The exit end of a particle accelerator's row of cavities needs a piece that closes the last cavity, lets the beam out and meets a bolted vacuum flange.

Measured from the bolted joint's face, toward the cavities:

- Last cavity: a cup of stainless 430, Ø96 outside, starting at 27. It has a centring socket Ø90.05, 2 deep. The beam hole is Ø20.
- A surrounding flange, bore 96.1, grips from 0 to 5. Beyond that, cooling water flows round the outside.
- The bolted flange opposite is flat, with a Ø20.1 beam hole. It closes metal to metal at 0.
- Seal: a silver-plated metal C-ring, Ø31.8 outside, 3 thick, to be squeezed by a fifth.
- High vacuum inside; the cup and the surrounding flange are brazed on. The seal is replaced at service.
- 300 a year.

A metal seal needs a hard, smooth seat that survives brazing. Copper would come out of the furnace soft and take the ring's imprint, so the nose is stainless 304.

It is one solid turned block, Ø96 and 27 long, with the 20 mm beam hole through it. Its inner face is the cavity's end wall. A spigot Ø89.5 and 2 long enters the cup's socket with 0.55 of play when cold.

The furnace takes up most of that play. Stainless 304 expands by about 19 millionths per degree and the cup's 430 by about 12, so at 800 °C the spigot has grown 90 x 780 x 0.000007 = 0.49 more than its socket. A spigot of Ø90, which fits closely when cold, would jam by over 0.4 and stretch the cup's rim. Ø89.5 leaves 0.06 at brazing heat, which centres the cup and lets the braze in. The nose also shrinks more than the cup as they cool, so a brazed trial pair must pass a leak test first.

The seal lies in a recess Ø32 and 2.4 deep in the outer face. That squeezes the 3 mm ring by a fifth just as the flanges meet, so the bolts can't crush it. The recess surrounds the beam hole closely, which keeps the volume that must be pumped small.

CAD program (CadQuery, mm):

```python
"""Guide nose."""

import cadquery as cq

CELL_D = 96
NOSE_SPIGOT = (89.5, 2)  # grows to 0.06 short of the cup's socket at brazing heat
IRIS_D = 20
GUIDE_NOSE_L = 27
SEAL_D = 32
SEAL_DEPTH = 2.4

result = (
    cq.Workplane("XY")
    .circle(CELL_D / 2)
    .circle(IRIS_D / 2)
    .extrude(GUIDE_NOSE_L)
    .union(
        cq.Workplane("XY", origin=(0, 0, GUIDE_NOSE_L))
        .circle(NOSE_SPIGOT[0] / 2)
        .circle(IRIS_D / 2)
        .extrude(NOSE_SPIGOT[1])
    )
    .cut(cq.Workplane("XY").circle(SEAL_D / 2).extrude(SEAL_DEPTH))
)
```
